A robot's tray stands on two load cells, and each cell is held to the tray's aluminium carrier by a pair of M4 screws, 15 mm apart, with 7 mm heads.

The carrier has a slot for each screw, 12 mm long across the pair and 6 mm wide, so that it can settle without straining the cell. The screws may end up 4 mm to either side and 1 mm fore or aft of the slots' middles. Something has to spread the heads' clamping force over these slots wherever the screws lie.

The carrier's pad is 24 mm wide. A lock nut, 8 mm across its corners, sits on it 29 mm from the pair's middle, in line with the screws. Each side carries up to 200 N. Spilt drinks reach this place. 240 a year.

On its own, a 7 mm head over a 6 mm slot rests on 0.5 mm at each side and would dig into the aluminium. A steel plate under both heads cures that, and keeps the screws at their 15 mm spacing.

It is 16 x 28 mm and 3 mm thick. The length reaches 6.5 mm past each screw, so the plate lies on solid metal on both long sides of both slots, even with the screws 4 mm off centre. It ends 14 mm from the middle and stays clear of the lock nut at 29 mm. The holes are 4.5 mm.

It is laser cut from S235, tumbled to take off the burrs that would mark the carrier, and zinc plated against spills.

The part in build123d (millimetres):

```python
"""Slot plate. Bridges a pair of the tray carrier's slots, under the screws' heads."""

from build123d import *

CLEAR = {3: 3.4, 4: 4.5, 5: 5.5, 6: 6.6, 8: 9}
CELL_HOLES = (5, 20, 60, 75)
SLOT_PLATE = (16, 28, 3)


def flange(width, length, thickness, *holes):
    """A plate with round corners; holes are (places, diameter)."""
    with BuildPart() as part:
        with BuildSketch():
            RectangleRounded(width, length, 6)
            for spots, d in holes:
                with Locations(*spots):
                    Circle(d / 2, mode=Mode.SUBTRACT)
        extrude(amount=thickness)
    return part.part


pitch = CELL_HOLES[3] - CELL_HOLES[2]

result = flange(*SLOT_PLATE, ([(0, -pitch / 2), (0, pitch / 2)], CLEAR[4]))
```
